- Insulates the copper from the steel in each slot of a servo motor's stator.
- Slot, measured from the motor axis: open to the liner from radius 60.5 to 76.5 mm, 5.4 mm wide at the inner end and 8.2 at the root, with 1.5 mm root corners. The core is 170 mm long.
- Each slot takes 56 enamelled wires of 1.0 mm, laid in by hand through the open inner side. A wedge then closes the slot at radius 60.5.
- Inverter supply with a 600 V link.
- The winding is impregnated with resin. Its wire is class F, for up to 155 °C, and a KTY84-130 sensor on the end turns reports the temperature to the inverter.
- 54,000 a year.

The wires enter from the inner side, so the liner is a channel, open there and following the slot's flanks and root. It is 0.5 mm aramid paper, which holds to over 200 °C, cut to size and folded to this section. Sawing it from PET channel stock would save the folding, but PET won't do: even as film it holds to only about 130 °C, 25 °C short of the winding's 155 °C, and extruded channel holds to less.

The wall is 0.5 mm. It leaves about 88 mm² for 44 mm² of copper, a fill of 50%, which can be laid by hand. A 1 mm wall would leave about 70 mm² and push the fill to 63%.

At 175 mm the liner stands out 2.5 mm at each end of the core. There the wires bend over the steel's edge, and the extra length keeps them off it and lengthens the surface path to earth.

At the open side the liner alone falls short. Its edges stop flush with the wedge's underside, so the path from the nearest wires to the steel would be only the wall's 0.5 mm, along a joint. I therefore ask the stator's designer for a closing strip in each slot: 0.25 mm aramid paper, as long as the liner, folded to a shallow channel 4.3 mm wide across its back, with its sides reaching 3 mm down inside the liner. It is slid in over the wires before the wedge, while the end turns are still loose enough to be pushed out of its way. The path is then at least 3.5 mm, and the strip leaves about 86 mm² for the wires, a fill of 51%.

The model, in build123d, of the liner alone:

```python
"""Slot liner, folded from 0.5 mm aramid paper."""

from math import cos, pi, tan
from build123d import *

SHEET_T = 0.5
SHEETS = 340
CORE_L = SHEET_T * SHEETS
SLOTS = 36
TOOTH_W = 5.2
SLOT_FILLET = 1.5
SLOT_WEDGE = 60.5
SLOT_ROOT = 76.5
LINER_T, LINER_OUT = 0.5, 2.5


def slot_half(r, inset=0):
    """Half a slot's width between two parallel-sided teeth."""
    return r * tan(pi / SLOTS) - (TOOTH_W / 2 + inset) / cos(pi / SLOTS)


def slot_section(mouth, inset=0):
    """A slot along +x, from the corners of its mouth to its rounded root."""
    side = [*mouth, (SLOT_ROOT - inset, slot_half(SLOT_ROOT - inset, inset))]
    with BuildSketch() as slot:
        Polygon(*[(x, -y) for x, y in side], *side[::-1], align=None)
        fillet(slot.vertices().group_by(Axis.X)[-1], SLOT_FILLET - inset)
    return slot.sketch


def lined_slot(inset):
    return slot_section([(SLOT_WEDGE, slot_half(SLOT_WEDGE, inset))], inset)


with BuildPart() as liner:
    with BuildSketch():
        add(lined_slot(0))
        add(lined_slot(LINER_T), mode=Mode.SUBTRACT)
    extrude(amount=CORE_L + 2 * LINER_OUT)

result = liner.part
```
